A magnet dispenser of 0.22 kg stands out from the edge of a robot's deck, and this bracket joins the two. Take the inner of two M3 deck screws as datum, with y outward, x along the edge and z up from the mounting surface; the second screw is at y 12.7. The dispenser's vertical mounting face is at y 31.5. It has M3 threads at x ±12.7, z 14, entered from the robot's side, and its bottom edge is at z 5.4. Its centre of mass is at x 15, y 45. Students set the robot down hard, at 5 g, and the dispenser should not nod visibly while driving. Magnets pass close by and must not cling. 300 a year.

The bracket turns a horizontal fixing into a vertical one and works in bending, near magnets. Aluminium 5052-H32 is non-magnetic and bends without cracking, so I laser-cut one blank and bend it once.

The thickness is 2 mm for stiffness, which goes with the cube: 4.6 times that of 1.2 mm sheet. At 5 g the moment at the outer deck screw is 0.22 × 9.81 × 5 × 32.3 = 349 N mm. The foot is 30 mm wide there, less a 4 mm hole, so the stress is 349/(26 × 2²/6) = 20 MPa. Yield is far higher.

The foot widens from a narrow tip to 38 mm at the bend, which spans both dispenser screws with 6 mm beyond each. The upright is 18.7 mm high.

All holes are 4 mm, 12.7 mm apart along each row. The rows next to the bend, one in the foot and one in the upright, are drilled after bending, since holes that close to it would be pulled out of round.

The part in CadQuery (millimetres):

```python
"""Outrigger angle."""

import math

import cadquery as cq

PERF_PITCH, PERF_HOLE = 12.7, 4  # perforated brackets
ANGLE_W, ANGLE_REACH, ANGLE_H, ANGLE_TIP, ANGLE_SHOULDER = 38, 31.5, 18.7, (5, -6), 20
ANGLE_T = 2  # for stiffness, so that the dispenser doesn't nod
ANGLE_ROWS = (6.2, 14)
ANGLE_BOLTS = [(0, 0), (0, PERF_PITCH)]
PERF_ROW = (-PERF_PITCH, 0, PERF_PITCH)


def symmetric(half):
    """An outline from its half at +x."""
    return [*half, *[(-x, y) for x, y in reversed(half)]]


t, start = ANGLE_T, ANGLE_REACH - 2 * ANGLE_T
diagonal = math.sqrt(0.5)

foot = (
    cq.Workplane("XY")
    .polyline(symmetric([ANGLE_TIP, (ANGLE_W / 2, ANGLE_SHOULDER), (ANGLE_W / 2, start)]))
    .close()
    .extrude(t)
    .edges("|Z and (not >Y)")
    .fillet(3)
    .faces(">Z")
    .workplane(origin=(0, 0, 0))
    .pushPoints([*ANGLE_BOLTS, *[(x, 2 * PERF_PITCH) for x in PERF_ROW]])
    .hole(PERF_HOLE)
)

# the upright with its quarter bend, of inside radius t
upright = (
    cq.Workplane("YZ")
    .workplane(offset=-ANGLE_W / 2)
    .moveTo(start, 0)
    .threePointArc(
        (start + 2 * t * diagonal, 2 * t - 2 * t * diagonal),
        (ANGLE_REACH, 2 * t),
    )
    .lineTo(ANGLE_REACH, ANGLE_H)
    .lineTo(ANGLE_REACH - t, ANGLE_H)
    .lineTo(ANGLE_REACH - t, 2 * t)
    .threePointArc((start + t * diagonal, 2 * t - t * diagonal), (start, t))
    .close()
    .extrude(ANGLE_W)
    .edges("|Y")
    .fillet(2)
)
upright_holes = (
    cq.Workplane("XZ", origin=(0, ANGLE_REACH, 0))
    .pushPoints([(x, z) for x in PERF_ROW for z in ANGLE_ROWS])
    .circle(PERF_HOLE / 2)
    .extrude(t)
)

result = foot.union(upright.cut(upright_holes))
```
